- Drives the shoulder of a gesturing robot arm from a geared stepper.
- Datum: the motor's front face.
- Shaft: 8 mm, 23 mm long, with a 3 × 3 × 14 mm round-ended parallel key centred 14.5 mm out. The key sits 1.8 mm deep in the shaft.
- Mating gear: 48 teeth, module 1, 20° pressure angle, 8 mm wide, teeth from 16 to 24 mm out, centres 36 mm apart.
- Free length on the shaft: from 3 to 26 mm out.
- Torque: 5.9 N m at most, when the stepper slips. The arm swings 120° to and fro, slowly, all day.
- It must not creep along the shaft.
- 120 a year; greased for life, indoors.

The centre distance leaves 2 × 36 − 48 = 24 teeth, a 2:1 step. At 5.9 N m the teeth carry 5.9/0.012 = 490 N, about 180 MPa at the root over 8 mm of width. C45 bears that without hardening. The blank is turned, the teeth hobbed and the steel blackened.

The key takes the torque, in a keyway broached right through, which is the simplest way to cut it. Its flanks see 5.9/0.004/(1.2 × 11), about 110 MPa.

Behind the teeth an 18 mm hub runs on for 9 mm. It covers the rest of the key and gives room for an M4 set screw, which bears on the key and only stops creep. Over the keyway the hub still has 3.6 mm of wall. The whole pinion is 17 mm long and stands from 7 to 24 mm out. Each tooth is thinned by 0.08 mm for backlash.

The part in CadQuery (millimetres):

```python
"""Shoulder pinion. z = 0 is the outer face of the teeth, 24 mm out from the motor's front face; z points away from the motor."""

import math
import cadquery as cq

KEY_DEPTHS = {3: (1.8, 1.4), 5: (3, 2.3)}  # DIN 6885 parallel keys, by width: in the shaft, in the hub
LEAD_IN = 0.3
MODULE, BACKLASH, FACE_W, GEAR_HUB = 1, 0.08, 8, 9
PINION_TEETH = 24
PINION_HUB = 18
MOTOR_SHAFT = 8
PINION_KEY = (3, 14)


def polar(radius, angle):
    return radius * math.cos(math.radians(angle)), radius * math.sin(math.radians(angle))


def gear_outline(teeth):
    """Involute teeth of 20 degrees, one of them on +x."""
    pitch = MODULE * teeth / 2
    base, tip, root = pitch * math.cos(math.radians(20)), pitch + MODULE, pitch - 1.25 * MODULE

    def involute(r):
        angle = math.acos(min(base / r, 1))
        return math.tan(angle) - angle

    def half(r):
        return math.degrees((math.pi * MODULE / 2 - BACKLASH) / (2 * pitch) + involute(pitch) - involute(r))

    low = max(base, pitch - 0.85 * MODULE)
    foot = half(low) + math.degrees(0.25 * MODULE / root)
    outline = cq.Workplane("XY").moveTo(*polar(root, -foot))
    for at, after in ((360 * k / teeth, 360 * (k + 1) / teeth) for k in range(teeth)):
        outline = (
            outline.lineTo(*polar(low, at - half(low)))
            .threePointArc(polar(pitch, at - half(pitch)), polar(tip, at - half(tip)))
            .lineTo(*polar(tip, at + half(tip)))
            .threePointArc(polar(pitch, at + half(pitch)), polar(low, at + half(low)))
            .lineTo(*polar(root, at + foot))
            .lineTo(*polar(root, after - foot))
        )
    return outline.close()


bore = MOTOR_SHAFT
hub = PINION_HUB
key = PINION_KEY
key_top = bore / 2 + KEY_DEPTHS[key[0]][1]

gear = (
    gear_outline(PINION_TEETH)
    .extrude(-FACE_W)
    .union(cq.Workplane("XY", origin=(0, 0, -FACE_W)).circle(hub / 2).extrude(-GEAR_HUB))
    .faces(">Z")
    .workplane(origin=(0, 0, 0))
    .cskHole(bore, bore + 2 * LEAD_IN, 90)
    .moveTo(key_top / 2, 0)
    .rect(key_top, key[0])
    .cutBlind(-(FACE_W + GEAR_HUB))
    .cut(cq.Workplane("YZ", origin=(0, 0, -FACE_W - GEAR_HUB / 2)).circle(4 / 2).extrude(hub))
)

result = gear
```
